The engine bay of a small tracked machine needs a cover on its right side. Sizes are forward from the rear post's front face, and up from the deck.

- Opening: 800 long between posts; the space above the post soles runs from 8 to 437 high.
- Fixing: M6 threads in strips at 16 and 784 forward, heights 50 and 400. The strips reach 30 in from each post.
- The air cleaner's cap, 108 across, stands out through the cover at 675 forward, 345 high. It rocks with the engine. The cleaner's body behind it is 130 across and ends 13 behind the cover; all else of the engine lies 100 or more behind.
- Cable looms need a way of at least 75 by 70, centred 75 forward and 77 high, with room for edge trim.
- A spare way for a 60 mm grommet, an open ring 50 inside, at 720 forward, 229 high.
- Let warm air out and keep fingers from the engine.
- Heat from a nearby fire, and hose water.
- 25 a year.

A flat sheet is enough, as posts and strips carry all the load. I use 2 mm S235, which bears the fire's heat, laser-cut so that the many openings need no tools, and powder-coated.

The panel measures 796 by 417, which leaves 2 mm to each post and to the top of the opening. Four 6.6 mm holes take the screws.

Round the air cleaner's cap the hole is 136 mm, so the engine can rock 14 mm any way before they touch. The loom window is 80 by 75 with R20 corners, which edge trim follows easily. A 60 mm hole takes the spare grommet.

Warm air leaves through 25 slots, all 9 mm wide, narrower than the standard 12 mm test finger. Together they open about 0.028 m2. Most fan out across the middle or lean in a row at the rear, and two short ones stand beside the air cleaner, the nearer 4.5 mm from its hole. The farther stands 4.5 mm from the nearer and ends where the front strip begins, so it opens its full width; 4.5 mm farther forward, the strip would cover half of it.

Other openings are wider than that finger. The 14 mm ring round the cap ends on the cleaner's own body, and behind the 18 mm left open over the deck the engine is too far in for a finger. But the loom window, 76 by 71 mm inside its trim, and an open spare grommet, 50 mm inside, would let fingers and more through to the engine, so both need closing. I ask the grommet's designer for a blind one for the same 60 mm hole; a cable that takes the spare way later goes through a hole cut there to its own size. I ask the looms' designer for a 2 mm steel cover, 94 by 113 mm, in an upper and a lower half, notched so that no gap round the looms is over 9 mm, with grommet strip on the notches' edges so that they do not chafe the looms. With the halves off, the looms have the whole window. The panel keeps fingers from the engine only with both the cover and the blind grommet in place. Neither is drawn yet, so for now it misses that need.

Each half of the cover has two 5.5 mm holes for M5 screws. These go into steel rivet nuts in the panel, as no hand reaches a loose nut behind the closed cover. The panel has four 7 mm holes for the nuts, two 11 mm above the window and two 11 mm below, each pair 40 mm apart. A nut's 1 mm flange and a 1 mm washer hold the cover 2 mm off the panel, clear of the trim, which stands out 1.5 mm. The nuts are set after the powder coating, which would clog their threads. Their holes are plugged while the panel is coated, as powder would leave them too tight for the nuts.

The model, in CadQuery:

```python
"""Right panel.

x runs forward and z up; the rear post's front face is at x = -130, the deck at z = 550, and -y is outside.
"""

import math
import cadquery as cq

CLEARANCE = {3: 3.4, 4: 4.5, 5: 5.5, 6: 6.6, 8: 9, 10: 11, 12: 13.5, 16: 17.5}
CLEANER = (545, 895)
PANEL_PORT = (590, 779)
POST = 40
POST_X = (-150, 690)
ROOF_Z = 1027
POST_TOP = ROOF_Z - POST
PANEL_T = 2
PANEL_BOTTOM = 568
PANEL_X = (POST_X[0] + POST / 2, POST_X[1] - POST / 2)
PANEL_SCREW_X, PANEL_SCREW_Z = (PANEL_X[0] + 16, PANEL_X[1] - 16), (600, 950)
GROMMET_D = 60
LOOM_WINDOW = ((-95, -15), (590, 665))
LOOM_WINDOW_R = 20
COVER_NUTS, COVER_NUT_HOLE = [(x, z) for x in (-75, -35) for z in (579, 676)], 7  # M5 rivet nuts, 11 below and above the loom window
CLEANER_HOLE = 136


def plate(x, z, t, r):
    """A round-cornered plate over the ranges x and z, centred on y = 0."""
    return (
        cq.Workplane("XZ", origin=((x[0] + x[1]) / 2, 0, (z[0] + z[1]) / 2))
        .rect(x[1] - x[0], z[1] - z[0])
        .extrude(t / 2, both=True)
        .edges("|Y")
        .fillet(r)
    )


def slots(lines, width):
    """Round-ended slots, each from one centre to another."""
    sketch = cq.Workplane("XZ")
    for a, b in lines:
        dx, dz = b[0] - a[0], b[1] - a[1]
        sketch = sketch.moveTo((a[0] + b[0]) / 2, (a[1] + b[1]) / 2).slot2D(
            math.hypot(dx, dz) + width, width, math.degrees(math.atan2(dz, dx))
        )
    return sketch.extrude(PANEL_T, both=True)


def polar(r, angle, centre=(0, 0)):
    return centre[0] + r * math.cos(math.radians(angle)), centre[1] + r * math.sin(math.radians(angle))


# The vents fan out from a point below the deck
vents = [(polar(r, a, (600, 520)), polar(r + 85, a, (600, 520))) for r, angles in ((300, range(112, 150, 4)), (175, range(118, 160, 7))) for a in angles]
vents += [((x, 700), (x + 50, 900)) for x in range(-80, 80, 26)] + [((x, 850), (x, 930)) for x in (622, 635.5)]  # the last ends where the front strip begins

panel = (
    plate((PANEL_X[0] + 2, PANEL_X[1] - 2), (PANEL_BOTTOM, POST_TOP - 2), PANEL_T, 6)
    .cut(slots(vents, 9))
    .cut(plate(*LOOM_WINDOW, 2 * PANEL_T, LOOM_WINDOW_R))  # way for the cable looms
)

result = (
    panel.faces("<Y")
    .workplane(origin=(0, 0, 0))
    .pushPoints([PANEL_PORT])
    .hole(GROMMET_D)  # the spare way
    .pushPoints([(x, z) for x in PANEL_SCREW_X for z in PANEL_SCREW_Z])
    .hole(CLEARANCE[6])
    .pushPoints([CLEANER])
    .hole(CLEANER_HOLE)
    .pushPoints(COVER_NUTS)
    .hole(COVER_NUT_HOLE)  # they hold the window's cover
)
```
